One of a robot's wrist motors drives its shaft line through a pair of spur gears. Design the gear on the motor. Distances are from the motor's face, along its shaft.

- Motor shaft: 22 diameter, 40 long, with a 6 mm key from 10 to 37 and an M6 thread in its end.
- Mating wheel: module 2, 58 teeth, 20° pressure angle, hardened; its teeth lie from 29 to 45 and its axis is 96 away.
- Torque 11.5 N m rated, 28.7 N m peak; about 3,500 rpm, both ways.
- The gear goes in with the motor, through a round room 88 across that ends at 56.
- It runs in grease.
- The maker cannot grind tooth flanks.
- 200 pieces a year.

Centre distance and wheel fix the teeth: 2 × 96 / 2 − 58 = 38, so the tip diameter is 80 and passes the 88 room with 4 mm all round.

The teeth are 18 wide, from 28 to 46, and overlap the wheel by 1 mm at each end, so small errors along the shaft don't shorten the contact. At peak the tooth force is 28.7 / 0.038 = 755 N.

16MnCr5 is turned, hobbed and case hardened for wear; the seats are ground afterwards. The flanks stay as hobbed and hardened.

A hub of 40 reaches back to 6 from the motor's face, so the 22 bore holds the shaft over 31 mm, from 6 to 37. At the shaft's end a 6 mm web with a 6.6 hole takes the M6 screw, which pulls the gear up against the shaft. The keyway is 6 wide and stops 3 short of the web, at 37, just where the key ends too. If it ends there in solid metal, a slotting tool can't run out, and the gear may stop on the key before it meets the shaft's end. So it opens into a groove 29 across, from 37 to 40, which clears the keyway's corners at 28.2.

CAD program (build123d, mm):

```python
"""J6 pinion. z runs along the shaft, away from the motor, whose face is at z = 150."""

import math
from typing import NamedTuple
from build123d import *

WAYS = {"+X": (1, 0, 0), "-X": (-1, 0, 0), "+Y": (0, 1, 0), "-Y": (0, -1, 0), "+Z": (0, 0, 1), "-Z": (0, 0, -1)}
PITCH = {3: 0.5, 4: 0.7, 5: 0.8, 6: 1, 8: 1.25, 10: 1.5, 12: 1.75, 16: 2, 20: 2.5}  # ISO 261 coarse
CLEARANCE = {3: 3.4, 4: 4.5, 5: 5.5, 6: 6.6, 8: 9, 10: 11, 12: 13.5, 16: 17.5, 20: 22}  # ISO 273 medium
CAP_HEAD = {3: 5.5, 4: 7, 5: 8.5, 6: 10, 8: 13, 10: 16, 12: 18, 16: 24, 20: 30}  # ISO 4762
SUNK_HEAD = 2.24  # ISO 10642: head over thread diameter


class Holes(NamedTuple):
    """Like holes: spots are their mouths, and way points out of the metal."""
    name: str
    way: str
    spots: list
    d: float
    depth: float
    kind: str = "drilled"
    blind: bool = False
    screw: int = 0
    counterbore: float = 0
    countersunk: bool = False
    pitch: float = 0


class Turned(NamedTuple):
    outside: list
    inside: list = []


class Teeth(NamedTuple):
    module: float
    count: int
    span: tuple


class Key(NamedTuple):
    width: float
    height: float
    in_shaft: float
    in_hub: float


class Ring(NamedTuple):
    """A bearing or a lip seal."""
    bore: float
    d: float
    width: float


class Sleeve(NamedTuple):
    """The crush sleeve of an end stop."""
    d: float
    length: float


class Plug(NamedTuple):
    """An angled servo plug: it screws in along -z, and its lead leaves along +x."""
    thread: float
    d: float
    height: float
    reach: float


class Motor(NamedTuple):
    """A flanged servo motor: its face is z = 0, and its shaft points to +z."""
    square: float
    body: float
    length: float
    flange: float
    pilot: float
    circle: float
    screw: int
    shaft: tuple
    key: Key
    end_screw: int
    rotor: float
    cap: tuple
    cap_screws: tuple
    plug: Plug


class Reducer(NamedTuple):
    """A two-stage cycloidal reducer: its input end is z = 0. levels: both faces of the flange, the end of the case, the output face."""
    spigot: float
    flange: float
    nose: float
    carrier: float
    levels: tuple
    case_bolts: tuple
    output_bolts: tuple
    hollow: list
    face_ring: float
    through_bolted: bool = False
    short_taps: float = 0


def point(axis, level, a=0, b=0):
    return {"X": (level, a, b), "Y": (a, level, b), "Z": (a, b, level)}[axis[-1]]


def along(way, level, a=0, b=0):
    """Places a piece's own z along that way."""
    return Plane(point(way, level, a, b), (0, 1, 0) if way[1] == "X" else (1, 0, 0), WAYS[way]).location


def polar(radius, angle, a=0, b=0):
    return a + radius * math.cos(math.radians(angle)), b + radius * math.sin(math.radians(angle))


def rise(run, angle):
    return run * math.tan(math.radians(angle))


def bolt_circle(d, count, a=0, b=0, first=0.5):
    return [polar(d / 2, 360 * (k + first) / count, a, b) for k in range(count)]


def grid(across, up):
    return [(a, b) for a in across for b in up]


def both(size, middle=0):
    return middle - size, middle + size


def tapped(name, way, level, spots, m, depth, blind=True, pitch=0):
    return Holes(name, way, [point(way, level, *s) for s in spots], m, depth, "tapped", blind, m, pitch=pitch or PITCH[m])


def cleared(name, way, level, spots, m, depth, counterbore=0, countersunk=False):
    return Holes(name, way, [point(way, level, *s) for s in spots], CLEARANCE[m], depth, "drilled", False, m, counterbore, countersunk)


def drilled(name, way, level, spots, d, depth, kind="drilled", blind=False):
    return Holes(name, way, [point(way, level, *s) for s in spots], d, depth, kind, blind)


def aimed(frame, holes):
    """Holes that are given across the z of a slanted frame."""
    way = f"/{len(WAYS)}Z"
    WAYS[way] = tuple(frame.z_axis.direction)
    return holes._replace(way=way, spots=[tuple((frame * Pos(s)).position) for s in holes.spots])


def spoke(angle, radius, y, x=0):
    """A frame on a joint that lies along Y: its x points outward, and its z round the joint."""
    return Pos(x, y, 0) * Rot(0, -angle, 0) * Pos(radius, 0, 0)


def stop_foot(sleeve, way, *meeting):
    """Where a sleeve stands, pointing that way round its joint, so that its pad's face lies on the spoke."""
    return spoke(*meeting) * along(way, 0) * Pos(0, 0, -sleeve.length - STOP_PAD_T)


def grease_ports(way, level, spots, depth, blind=False):
    """M10 x 1, for taper plugs to DIN 906."""
    return tapped("grease ports", way, level, spots, 10, depth, blind, 1)


def gauge_hole(way, level, a, b):
    """One of a pair across a joint: a bridge gauge with two pins drops into both at the joint's zero"""
    return drilled("zero gauge", way, level, [(a, b)], 6, 8, "reamed", True)


def clamp_holes(way, level, spots, depth):
    """Hold a casting on the mill"""
    return drilled("clamp holes", way, level, spots, CLEARANCE[8], depth)


def case_taps(reducer, way, level, a=0, b=0):
    circle, count, m = reducer.case_bolts
    return tapped("reducer screws", way, level, bolt_circle(circle, count, a, b), m, 2.5 * m)


def motor_taps(motor, way, level, depth, a, b):
    """Through the wall; the screws go in with thread sealant."""
    return tapped("motor screws", way, level, bolt_circle(motor.circle, 4, a, b), motor.screw, depth, False)


def box(across, up, radius=0):
    return [(across[0], up[0], radius), (across[1], up[0], radius), (across[1], up[1], radius), (across[0], up[1], radius)]


def short_of_floor(bore, mouth):
    """The part of a blind bore that takes a keyway."""
    d, start, end = bore
    return (d, start + CHIP_ROOM, end) if mouth == "+Z" else (d, start, end - CHIP_ROOM)


def easy(d):
    """A ground seat that is pushed by hand into a bore of that size."""
    return round(d - 0.02, 2)


def journal(ring):
    """k5."""
    return round(ring.bore + 0.01, 2)


def tip_d(teeth):
    return teeth.module * (teeth.count + 2)


def centres(one, other):
    return one.module * (one.count + other.count) / 2


SHOULDER = (312, 670)  # J2: ahead of J1, above the base face
LOWER_ARM = 1075
ELBOW_OFFSET = 225
J2_BACK, J2_FORWARD = 60, 76
LEAD_IN = 0.5
BACKLASH, HEAD_ROOM, DRILL_POINT = 0.06, 1, 0.3
CAST_EDGE = 4
LEAST_BORE = 15
CHIP_ROOM = 3
KEY_6 = Key(6, 6, 3.5, 2.8)
KEY_10 = Key(10, 8, 5, 3.3)
MAIN_PLUG = Plug(23, 28, 26, 26)
WRIST_PLUG = Plug(17, 22, 20, 20)
MAIN_MOTOR = Motor(174, 170, 224, 16, 114.3, 200, 12, (35, 60), KEY_10, 8, 96, (92, 50), (100, 2, 5), MAIN_PLUG)
WRIST_MOTOR = Motor(130, 128, 228, 12, 110, 145, 8, (22, 40), KEY_6, 6, 70, (112, 10), (116, 4, 4), WRIST_PLUG)
J2_REDUCER = Reducer(320, 370, 320, 250, (84, 112, 130, 140), (346, 16, 12), (160, 12, 16), [(56, 0, 35), (40, 35, 140)], 126)
J3_REDUCER = Reducer(280, 325, 284, 220, (69, 94, 110, 120), (304, 24, 10), (160, 12, 16), [(56, 0, 35), (40, 35, 120)], 126)
B_6907 = Ring(35, 55, 10)
HARNESS_CLAMP = (72, 30)
HARNESS_CLAMP_HOLES = cleared("clamp screws", "+Z", HARNESS_CLAMP[1], grid([0], both(29)), 6, HARNESS_CLAMP[1], 12)
HARNESS_CLAMP_TAPS = tapped("harness clamp screws", "+Z", 0, [s[:2] for s in HARNESS_CLAMP_HOLES.spots], 6, 14)
CHEEK_RIM = [(230, 786), (108, 786), (68, 808, 4), (68, 716, 20), (140, 672), (140, 690), (84, 724, 8), (84, 770, 4), (230, 770)]
J2_MOTOR_Y, J2_INPUT_Y, MOTOR_BULKHEAD = -90, -54, 28
J2_OUTPUT_Y = J2_INPUT_Y + J2_REDUCER.levels[3]
TURRET_STOP = [(430, 563), (548, 458, 8), (372, 398), (340, 480)]
SHOULDER_HUB = 180
ELBOW_HUB = 166
STOP_PAD_T = 6
STOP_STUD = (8, 14)
STOP_R = 255
STOP_Y = 14
BACK_SLEEVE, FORWARD_SLEEVE, ELBOW_SLEEVE, STOP_GAP = Sleeve(37.5, 62), Sleeve(36, 86), Sleeve(35, 56), 1
BACK_FACE, FORWARD_FACE = (math.degrees(math.atan2(z - SHOULDER[1], x - SHOULDER[0])) for x, z, _ in (CHEEK_RIM[2], TURRET_STOP[1]))  # round J2: the turret's faces that the pads meet
BUFFER_FACES = (178, 230)
BUFFER_PAD = (204, 164)
STOP_FEET = [stop_foot(BACK_SLEEVE, "+Z", BACK_FACE - 90 - J2_BACK - STOP_GAP, STOP_R, STOP_Y), stop_foot(FORWARD_SLEEVE, "-Z", FORWARD_FACE - 90 + J2_FORWARD + STOP_GAP, STOP_R, STOP_Y),
             *[stop_foot(ELBOW_SLEEVE, way, angle, *BUFFER_PAD, LOWER_ARM) for angle, way in zip(BUFFER_FACES, ("-Z", "+Z"))]]
HUB_RELIEF = 110
HUBS = [(0, J2_OUTPUT_Y, 165), (LOWER_ARM, 236, 305)]  # along the arm, carrier face, floor of the recess
HUB_PORTS = (-30, 0)
RELIEF_DEPTH, DUCT_SLANT, DUCT_D, DUCT_L = 10, 45, 6, 39  # from the grease room inside the face O-ring to the port
DUCT_R = HUB_RELIEF / 2 - rise(RELIEF_DEPTH / 2, DUCT_SLANT)
HUB_CLAMP = spoke(205, SHOULDER_HUB + 3, 126) * Rot(0, 90, 0) * Rot(0, 0, 180)
EXIT_SLOPE, EXIT_AT = 45, (800, 189, 34)
EXIT_CLAMP = Pos(EXIT_AT) * Rot(0, 0, -EXIT_SLOPE) * Rot(90, 0, 0)
ARM_DUCTS = [aimed(spoke(angle, DUCT_R, y + RELIEF_DEPTH / 2, x) * Rot(0, 0, DUCT_SLANT) * along("-X", 0), drilled("grease duct", "+Z", DUCT_D, [(0, 0)], DUCT_D, DUCT_L + DUCT_D, blind=True)) for (x, y, _), angle in zip(HUBS, HUB_PORTS)]
STOP_TAP = tapped("stop seat", "+Z", 0, [(0, 0)], STOP_STUD[0], STOP_STUD[1] + 3)
ARM_SIDE_HOLES = [
    *ARM_DUCTS, *[aimed(at, STOP_TAP) for at in STOP_FEET], *[aimed(at, HARNESS_CLAMP_TAPS) for at in (HUB_CLAMP, EXIT_CLAMP)],
    gauge_hole("-Z", -SHOULDER_HUB, 0, 110), gauge_hole("+Z", ELBOW_HUB, LOWER_ARM, 255)]
J3_INPUT_Y = HUBS[1][1] - J3_REDUCER.levels[3]
J3_FLANGE_Y, J3_MOTOR_Y = J3_INPUT_Y + J3_REDUCER.levels[0], J3_INPUT_Y + J2_MOTOR_Y - J2_INPUT_Y
J3_DRUM = [(0, 86), (152, 86, 14), (157, 146, 6), (180, 146, 6), (180, J3_FLANGE_Y), (0, J3_FLANGE_Y)]
ELBOW_LUG_Y = (128, 180)
DRUM_CLAMP = spoke(155, 165, 104) * Rot(0, 90, 0)
MOTOR_X, FOREARM_X = 150, 265
ELBOW_BLOCK = [(261, -112, 20), (261, 150, 16), (155, 150, 16), (155, -30, 120), (88, -112, 16)]
ELBOW_ROOM_Y = both(128)
ELBOW_PAD_Y = (-147, -120)
ELBOW_PAD_HOLES = [(183, -50), (233, -50)]
MOTOR_PLATE_X = (154, 174)
WAIST_D = 196
WAIST_X = (170, 236)
GEARBOX_PADS = (190, 216)
GEARBOX_PAD_Z = (290, 352)
J4_TRAIN = (225, Teeth(2, 24, (232, 252)), Teeth(2, 72, (233, 251)))
J5_TRAIN = (135, Teeth(2, 38, (202, 220)), Teeth(2, 58, (203, 219)))
J6_TRAIN = (45, Teeth(2, 38, (178, 196)), Teeth(2, 58, (179, 195)))
TRAINS = (J4_TRAIN, J5_TRAIN, J6_TRAIN)
WRIST_MOTORS_AT = [polar(centres(pinion, wheel), angle, 0, ELBOW_OFFSET) for angle, pinion, wheel in TRAINS]
J4_BEARING_X = 218
JUNCTION_X = (95, MOTOR_X)
JUNCTION_HOLES = cleared("junction block screws", "-X", JUNCTION_X[0], [(60, 158), (40, 185)], 5, MOTOR_X - JUNCTION_X[0], 6)
TOOL_LINE_AT, TOOL_LINE_HOLE = (113, -14), 17
FOREARM_BOLTS = (226, 8)
ELBOW_PORTS = [grease_ports("-Y", J3_DRUM[0][1], [(-112, 0), (0, -112)], 22), grease_ports("+Z", GEARBOX_PAD_Z[1], [(GEARBOX_PADS[1], 0)], 52),
               grease_ports("-Y", -WAIST_D / 2, [(sum(WAIST_X) / 2, ELBOW_OFFSET)], 21)]
WRIST_MOTOR_BOLTS = [s for at in WRIST_MOTORS_AT for s in bolt_circle(WRIST_MOTOR.circle, 4, *at)]
ELBOW_HOLES = [
    *ELBOW_PORTS, case_taps(J3_REDUCER, "+Y", J3_FLANGE_Y), motor_taps(MAIN_MOTOR, "-Y", J3_MOTOR_Y, MOTOR_BULKHEAD, 0, 0),
    tapped("motor screws", "-X", MOTOR_X, WRIST_MOTOR_BOLTS, WRIST_MOTOR.screw, 16),
    tapped("forearm screws", "+X", FOREARM_X, bolt_circle(*FOREARM_BOLTS, 0, ELBOW_OFFSET), 12, 22),
    tapped("junction block screws", "-X", MOTOR_X, [s[1:] for s in JUNCTION_HOLES.spots], 5, 13),
    tapped("equipment pad", "-Y", ELBOW_PAD_Y[0], ELBOW_PAD_HOLES, 8, 14),
    tapped("equipment pad", "+Z", GEARBOX_PAD_Z[1], grid(GEARBOX_PADS[:1], both(12)), 8, 12),
    aimed(DRUM_CLAMP, HARNESS_CLAMP_TAPS), gauge_hole("-X", -J3_DRUM[4][0], 165, 0),
    drilled("tool line", "+X", FOREARM_X, [(TOOL_LINE_AT[0], TOOL_LINE_AT[1] + ELBOW_OFFSET)], TOOL_LINE_HOLE, FOREARM_X - MOTOR_PLATE_X[0]),
    clamp_holes("+Y", ELBOW_LUG_Y[1], [polar(195, 45), (228, 62)], ELBOW_LUG_Y[1] - ELBOW_ROOM_Y[1] + CAST_EDGE),
    clamp_holes("+X", ELBOW_BLOCK[0][0], [(-112, 25), (62, 25)], ELBOW_BLOCK[0][0] - ELBOW_BLOCK[2][0])]
PINION_HUB, PINION_START, SHAFT_END, PINION_WEB = 40, MOTOR_X + 6, MOTOR_X + WRIST_MOTOR.shaft[1], 196
J4_HUB = [(easy(B_6907.bore), PINION_START, J4_BEARING_X), (journal(B_6907), J4_BEARING_X, J4_BEARING_X + B_6907.width), (PINION_HUB, J4_BEARING_X + B_6907.width, J4_TRAIN[1].span[0])]
PINIONS = [Turned([*(J4_HUB if t is J4_TRAIN[1] else [(PINION_HUB, PINION_START, t.span[0])]), (tip_d(t), *t.span)],
                  [(WRIST_MOTOR.shaft[0], PINION_START, SHAFT_END), (6.6, SHAFT_END, PINION_WEB)] + [(11, PINION_WEB, t.span[1])] * (t.span[1] > PINION_WEB)) for _, t, _ in TRAINS]
PINION_KEYWAY = short_of_floor(PINIONS[0].inside[0], "-Z")
KEYWAY_GROOVE = 29  # across, between keyway and web: the slotting tool runs out into it, and the key can't hold the gear off the shaft's end


def outline(corners):
    """A face through the corners, each rounded by its radius."""
    spots, stations = [Vector(*c[:2]) for c in corners], []
    for k, (corner, here) in enumerate(zip(corners, spots)):
        if len(corner) == 2 or not corner[2]:
            stations.append([here])
            continue
        back, on = ((spots[j % len(spots)] - here).normalized() for j in (k - 1, k + 1))
        half, radius = math.radians(back.get_angle(on)) / 2, corner[2]
        run = radius / math.tan(half)
        stations.append([here + back * run, here + (back + on).normalized() * (radius / math.sin(half) - radius), here + on * run])
    edges = []
    for station, following in zip(stations, stations[1:] + stations[:1]):
        if len(station) == 3:
            edges.append(Edge.make_three_point_arc(*station))
        if (following[0] - station[-1]).length > 1e-6:
            edges.append(Edge.make_line(station[-1], following[0]))
    return Face(Wire(edges))


def oblong(across, up, radius=0):
    return outline(box(across, up, radius))


def disc(d, a=0, b=0):
    return Face(Wire(Edge.make_circle(d / 2, Plane((a, b, 0)))))


def pad(axis, sketch, span, edge=0, blend=0, mode=Mode.ADD):
    """Extrudes the sketch over the span. edge rounds both its ends, and blend fillets it into what is there."""
    plane = {"X": Plane.YZ.offset(span[0]), "Y": Plane.XZ.offset(-span[0]), "Z": Plane.XY.offset(span[0])}[axis[-1]]
    solid = extrude(plane * sketch, span[1] - span[0], WAYS["+" + axis[-1]], mode=Mode.PRIVATE).solid()
    if edge:
        ends = solid.faces().sort_by(Axis((0, 0, 0), WAYS["+" + axis[-1]]))
        solid = solid.fillet(edge, ends[0].edges() + ends[-1].edges())
    add(solid, mode=mode)
    if blend:
        fillet(edges(Select.NEW), blend)


def pocket(axis, sketch, span, edge=0):
    pad(axis, sketch, span, edge, mode=Mode.SUBTRACT)


def spin(way, corners, a=0, b=0, level=0, mode=Mode.ADD):
    """Revolves corners (radius, height) about that way."""
    place = along(way, level, a, b)
    revolve(place * (Plane.XZ * outline(corners)), Axis(place.position, WAYS[way]), mode=mode)


def contour(steps, side):
    """The corners (radius, z) of turned steps, outside (side 1) or inside (-1), with a lead-in on each edge that stands out."""
    corners = []
    for k, (d, start, end) in enumerate(steps):
        drops = [side * (d - steps[j][0]) / 2 if 0 <= j < len(steps) else math.inf for j in (k - 1, k + 1)]
        first, last = ((side > 0 or d >= LEAST_BORE) and drop > 1.5 * LEAD_IN for drop in drops)
        corners += [(d / 2 - side * LEAD_IN, start), (d / 2, start + LEAD_IN)] if first else [(d / 2, start)]
        corners += [(d / 2, end - LEAD_IN), (d / 2 - side * LEAD_IN, end)] if last else [(d / 2, end)]
    return corners


def turn(piece):
    inside = piece.inside or [(0, piece.outside[0][1], piece.outside[-1][2])]
    spin("+Z", contour(piece.outside, 1) + contour(inside, -1)[::-1])


def sink(way, spots, corners):
    """Cuts a revolved shape, corners (radius, height over the spot), at each spot."""
    cutter = revolve(Plane.XZ * outline(corners), Axis.Z, mode=Mode.PRIVATE).solid()
    add([Pos(spot) * along(way, 0) * cutter for spot in spots], mode=Mode.SUBTRACT)


def core_hole(holes):
    """Diameter and depth of what is drilled before a tap or a reamer."""
    if holes.kind == "tapped":
        return round(holes.d - holes.pitch + 0.01, 1), holes.depth + 2.5 * holes.pitch
    return (round(holes.d) - 0.25, holes.depth + 1) if holes.kind == "reamed" else (holes.d, holes.depth)


def drill(*patterns):
    for h in patterns:
        r, (core_d, core_depth) = h.d / 2, core_hole(h)
        mouth, floor = [(r, 0)], [(r, -h.depth), (0, -h.depth)]
        if h.counterbore:
            wide = (CAP_HEAD[h.screw] + HEAD_ROOM) / 2
            mouth = [(wide, 0), (wide, -h.counterbore), (r, -h.counterbore)]
        if h.countersunk:
            wide = SUNK_HEAD * h.screw / 2
            mouth = [(wide, 0), (r, r - wide)]
        if h.blind:
            below = [(core_d / 2, -h.depth), (core_d / 2, -core_depth)] if h.kind != "drilled" else []
            floor = [(r, -h.depth), *below, (0, -core_depth - DRILL_POINT * core_d)]
        sink(h.way, h.spots, [(0, 0), *mouth, *floor])


def tooth_gap(module, count, backlash):
    """One gap between involute teeth of 20 degrees, about +x."""
    pitch_r, pressure = module * count / 2, math.radians(20)
    base_r, root_r, top_r = pitch_r * math.cos(pressure), pitch_r - 1.25 * module, pitch_r + 1.2 * module
    low_r = max(base_r, root_r)
    flank = []
    for r in (low_r + (top_r - low_r) * k / 4 for k in range(5)):
        roll = math.acos(min(1, base_r / r))
        half = (math.pi * module / 2 + backlash) / (2 * pitch_r) + math.tan(roll) - roll - math.tan(pressure) + pressure
        flank.append((r, math.degrees(half)))
    if root_r < base_r - 0.01:
        flank = [(root_r, flank[0][1]), *flank]
    return [polar(r, -half) for r, half in flank[::-1]] + [polar(r, half) for r, half in flank]


def hob(teeth):
    """Spur teeth, one of them on +x."""
    gap = [Vector(p) for p in tooth_gap(teeth.module, teeth.count, BACKLASH)]
    flanks = Wire.make_polygon([p.rotate(Axis.Z, 360 * (k + 0.5) / teeth.count) for k in range(teeth.count) for p in gap])
    pocket("Z", Face(disc(2 * tip_d(teeth)).outer_wire(), [flanks]), teeth.span)


def hub_keyway(d, key, span):
    pocket("Z", oblong((0, d / 2 + key.in_hub), both(key.width / 2)), span)


piece = PINIONS[2]
teeth = J6_TRAIN[1]
keyed = PINION_KEYWAY
key = KEY_6
holes = ()

with BuildPart() as wheel:
    turn(piece)
    hob(teeth)
    if keyed:
        hub_keyway(keyed[0], key, keyed[1:])
        pocket("Z", disc(KEYWAY_GROOVE), (keyed[2], SHAFT_END))
    drill(*holes)

result = wheel.part
```
